- Gives the tip of a prosthetic thumb its grip. The index finger pinches against it with only about 2 N, so it needs a friction of at least 0.3.
- Datum: the lower end of the thumb's round core, z toward the tip.
- Core: printed nylon, 18.6 mm across up to z 9.5, then a half-ellipse nose 12.5 mm long. Below z 0 the thumb is 19.2 mm across.
- The back of the tip carries a raised nail from about z 17 upward, which stays bare.
- A small screw sits on the back at z 12.5, with a head 2.8 mm across and 1.3 mm high.
- Users wipe it clean, and the workshop replaces it by hand when it wears.
- Outside width up to 24 mm. Ten a year.

Silicone grips at light pressure, survives wiping and stretches enough to be pulled on by hand. A simple press mould with a core is affordable even for ten a year, because the shape is a plain sleeve.

The sleeve stands 1.4 mm proud of the core, so the outside is 21.4 mm across. The inside is moulded 0.2 mm smaller in radius than the core, about 2 per cent of stretch, which holds the sleeve snug without glue. Over the last 6 mm the outside tapers toward the thumb, so the rim catches less when something slides past it.

The tip is cut off on a slant: high on the gripping side, low on the back. That leaves the nail bare and the pad long where the index finger meets it.

A 2.75 mm eye on the back snaps round the screw's head and stops the sleeve from creeping off. Beyond the eye a lip is left before the slanted edge: 1.5 mm at the outside, 2.2 mm at the inside. With the low end of the slant 1 mm further down, only 0.4 mm would be left at the outside. The lip is still the sleeve's narrowest strip, and may tear first. The edge ends just below the nail, which stays bare.

CAD program (build123d, mm):

```python
"""Thumb sleeve. The brief's z 0 lies at z 40.5 here; the back of the thumb is toward +Y."""

from build123d import *

PAD_WALL, PAD_GRIP, PAD_TAPER = 1.4, 0.2, 6
THUMB_TIP = dict(r=9.3, start=40.5, mid=50, nose=12.5, window=[(-12, 64), (12, 55), (12, 70), (-12, 70)], screws=[(59.5, 5), (53, 8.6)],
                 nail=[(56, 3.5, -2.5, 7), (59, 5, -2.5, 6.9), (61.5, 5.4, -2.5, 6.2), (63.4, 5.3, -2.6, 5.5), (64.2, 4.6, -3, 4.9)])
PAD_EYE = 2.75
UP = (Align.CENTER, Align.CENTER, Align.MIN)
CUT = Mode.SUBTRACT
X = Vector(1, 0, 0)
Y = Vector(0, 1, 0)


def outline(plane, points):
    """A polygon; a third number rounds that corner."""
    with BuildSketch(plane) as sketch:
        Polygon(*[p[:2] for p in points], align=None)
        for u, v, r in (p for p in points if len(p) > 2):
            fillet(sketch.vertices().sort_by_distance((u, v, 0))[0], r)
    return sketch.sketch


def along_x(points, x0, x1, mode=Mode.ADD):
    extrude(outline(Plane.YZ.offset(x0), points), x1 - x0, dir=X, mode=mode)


def boss(at, direction, d, length, mode=Mode.ADD):
    with Locations(Plane(at, z_dir=direction)):
        Cylinder(d / 2, length, align=UP, mode=mode)


def hole(at, direction, d, depth):
    boss(at, direction, d, depth, CUT)


def tip_body(tip, wall=0.0):
    """The round end of a finger or the thumb; PAD_WALL larger, the outside of its pad; PAD_GRIP smaller, the inside."""
    r, start = tip["r"] + wall, tip["start"] - (0 if wall > 0 else 0.2)
    with BuildPart() as end:
        with BuildSketch(Plane.XZ):
            with BuildLine():
                EllipticalCenterArc((0, tip["mid"]), r, tip["nose"] + wall, start_angle=0, arc_size=90)
                if wall > 0:
                    Polyline((0, tip["mid"] + tip["nose"] + wall), (0, start), (r - wall / 2, start))
                    Line((r, tip["mid"]), (r, start + PAD_TAPER))
                    TangentArc((r, start + PAD_TAPER), (r - wall / 2, start), tangent=(0, -1))
                else:
                    Polyline((0, tip["mid"] + tip["nose"] + wall), (0, start), (r, start), (r, tip["mid"]))
            make_face()
        revolve(axis=Axis.Z)
    return end.part.rotate(Axis.Z, -90)


def pad_window(tip):
    with BuildPart() as window:
        along_x(tip["window"], -15, 15)
    return window.part


tip = THUMB_TIP

with BuildPart() as sleeve:
    add(tip_body(tip, PAD_WALL))
    add(tip_body(tip, -PAD_GRIP), mode=CUT)
    add(pad_window(tip), mode=CUT)
    hole((0, 0, tip["screws"][1][0]), Y, PAD_EYE, 15)

result = sleeve.part
```
